This panel closes the rear of a 360 mm wide trolley and carries its controls and dock contacts. It comes off for battery changes. Positions are (x, height above floor) in mm.

- Chassis flanges: 357 over their outsides, M4 threads 34 ahead of the panel's outer face at heights 121 and 326, each with a nylon washer 0.8 thick glued round it.
- Chassis floor: heights 102 to 105; beyond x ±60 its rear edge meets the panel's inside.
- Side covers start 45.5 ahead of that face; the deck is at 348.
- Hatch 196 x 92 about (0, 286), on M3 at x 0 and ±91, heights 247 and 325.
- Stop-button cup, 55 bore: (-78, 169).
- Gauge body 56 x 36: (0, 183). Socket 8: (76, 173). Switch 19: (112, 173).
- Infrared window 27 x 16: (0, 142).
- Round-ended contact lands 82.4 x 13.4: heights 96 and 118.
- Ultrasonic sensors, 16 across: (±15, 70).
- Ground clearance 45.
- 300 yearly.

I make it from 1.5 mm DC01, laser cut and folded into a shallow U, so it stiffens itself and its screws enter from the sides. The returns are 45 mm deep and stop 0.5 mm short of the side covers. The outside width of 361.6 mm leaves 0.8 mm a side over the flanges, so the panel's corners clear a coated, welded chassis. At the screws the nylon washers fill that gap, and the ends of the returns spring over them as the panel slides on or off. The side holes are 6 mm, which lets the M4 screws float.

The body ends 93 mm up. Only a tab 120 mm wide runs down to 50 mm, for the ultrasonic sensors. Openings for bought parts and lands have 0.2 mm of play a side. The sensors look through 15 mm holes, smaller than their bodies. Behind the hatch is a 181 x 68 mm opening, with six 4.2 mm holes for M3 clinch nuts. A 20 x 4 mm slot at (120, 106) is the drain. It spans heights 104 to 108, so its upper 3 mm are open above the chassis floor; 5 mm lower it would end at 103, 2 mm below the floor's top, and drain nothing.

The model, in build123d:

```python
"""Rear panel. Its outer face is y = 0; heights count from the floor."""

from build123d import *

SIDES = (-1, 1)  # left, right
UP = (0, 0, 1)
CLINCH = {3: (4.2, 6.3, 1.5), 4: (5.4, 7.9, 2), 5: (6.4, 8.7, 2), 6: (8.7, 11, 4)}  # self-clinching nuts: hole, body, height


def both(*points):
    """Each point on the left and on the right."""
    return [(side * x, *rest) for x, *rest in points for side in SIDES]


WIDTH = 360
LENGTH = 540
SKIRT_Z, DECK_Z, SEAM = 93, 348, 0.5
COVER_T, REAR_BEND_R = 1.5, 3
REAR_Y = -LENGTH / 2
COVER_TOP = DECK_Z - SEAM
REAR_SEAM_Y = -225
RETURN_PLAY = 0.8  # a side: the rear panel's corners clear the coated chassis, and the ends of its returns spring onto nylon washers
COVER_HOLE = 6  # under flanged heads: each row of screws floats 1 mm on the welded chassis
COVER_SCREW_Z = (121, 326)
REAR_SCREW_Y = -236
TAB_W, TAB_Z = 120, 50
HATCH_Z = 286
HATCH_SCREWS = [(x, HATCH_Z + side * 39) for side in SIDES for x in (-91, 0, 91)]
HATCH_OPENING = (181, 68)
STOP_AT = (-78, 169)
CUP_D = 60
CUP_WALL = 2.5
GAUGE_Z = 183
GAUGE_BODY = (56, 36, 22)
SOCKET_AT, SOCKET_D = (76, 173), 8
BUTTON_AT, BUTTON_D = (112, 173), 19
PANEL_PLAY = 0.2  # a side
EYE_Z, EYE_WINDOW = 142, (27, 16)
STRIP_Z = (96, 118)
STRIP_L = 80
STRIP_W = 11
SONAR_X, SONAR_Z, SONAR_HOLE = 15, 70, 15
DRAIN_AT, DRAIN_SLOT = (120, 106), (20, 4)  # its upper 3 mm are open above the chassis floor
LAND_RIM = 1.2


def bent(points, t, r):
    """Section of a bent sheet: the points follow one face, the metal lies to their left, r is the inside radius."""
    face = [Vector(p) for p in points]
    ways = [(b - a).normalized() for a, b in zip(face, face[1:])]
    lefts = [Vector(-w.Y, w.X) for w in ways]
    other = [p + (a + b) * (t / (1 + a.dot(b))) for p, a, b in zip(face, lefts[:1] + lefts, lefts + lefts[-1:])]
    with BuildSketch(mode=Mode.PRIVATE) as section:
        Polygon(*face, *other[::-1], align=None)
        for p, q, a, b in zip(face[1:], other[1:], ways, ways[1:]):
            inside, outside = (q, p) if a.cross(b).Z > 0 else (p, q)
            fillet(section.vertices().sort_by_distance(inside)[0], r)
            fillet(section.vertices().sort_by_distance(outside)[0], r + t)
    return section.sketch


def facing(point, way):
    """A place whose z points that way; its y is upright where it can be."""
    across = Vector(UP).cross(Vector(way))
    return Plane(point, across if across.length > 1e-6 else (1, 0, 0), way).location


side, half = REAR_SEAM_Y - REAR_Y, WIDTH / 2 + RETURN_PLAY
with BuildPart() as panel:
    section = bent([(-half, side), (-half, 0), (half, 0), (half, side)], COVER_T, REAR_BEND_R)
    extrude(Plane.XY.offset(SKIRT_Z) * section, COVER_TOP - SKIRT_Z, dir=UP)
    with BuildSketch(Plane.XZ):
        with Locations((0, SKIRT_Z)):
            RectangleRounded(TAB_W, 2 * (SKIRT_Z - TAB_Z), 2)
    extrude(amount=-COVER_T)
    with BuildSketch(Plane.XZ):
        with Locations((0, HATCH_Z)):
            RectangleRounded(*HATCH_OPENING, 8)
        with Locations(*HATCH_SCREWS):
            Circle(CLINCH[3][0] / 2)
        with Locations(STOP_AT):
            Circle(CUP_D / 2 - CUP_WALL)
        with Locations((0, GAUGE_Z)):
            Rectangle(GAUGE_BODY[0] + 2 * PANEL_PLAY, GAUGE_BODY[1] + 2 * PANEL_PLAY)
        with Locations(SOCKET_AT):
            Circle(SOCKET_D / 2 + PANEL_PLAY)
        with Locations(BUTTON_AT):
            Circle(BUTTON_D / 2 + PANEL_PLAY)
        with Locations((0, EYE_Z)):
            RectangleRounded(EYE_WINDOW[0] + 2 * PANEL_PLAY, EYE_WINDOW[1] + 2 * PANEL_PLAY, 1)
        with Locations(*[(0, z) for z in STRIP_Z]):
            SlotCenterToCenter(STRIP_L - STRIP_W, STRIP_W + 2 * (LAND_RIM + PANEL_PLAY))
        with Locations(*both((SONAR_X, SONAR_Z))):
            Circle(SONAR_HOLE / 2)
        with Locations(DRAIN_AT):
            SlotOverall(*DRAIN_SLOT)
    extrude(amount=-COVER_T, mode=Mode.SUBTRACT)
    with Locations(*[facing((0, REAR_SCREW_Y - REAR_Y, z), (1, 0, 0)) for z in COVER_SCREW_Z]):
        Hole(COVER_HOLE / 2)

result = panel.part
```
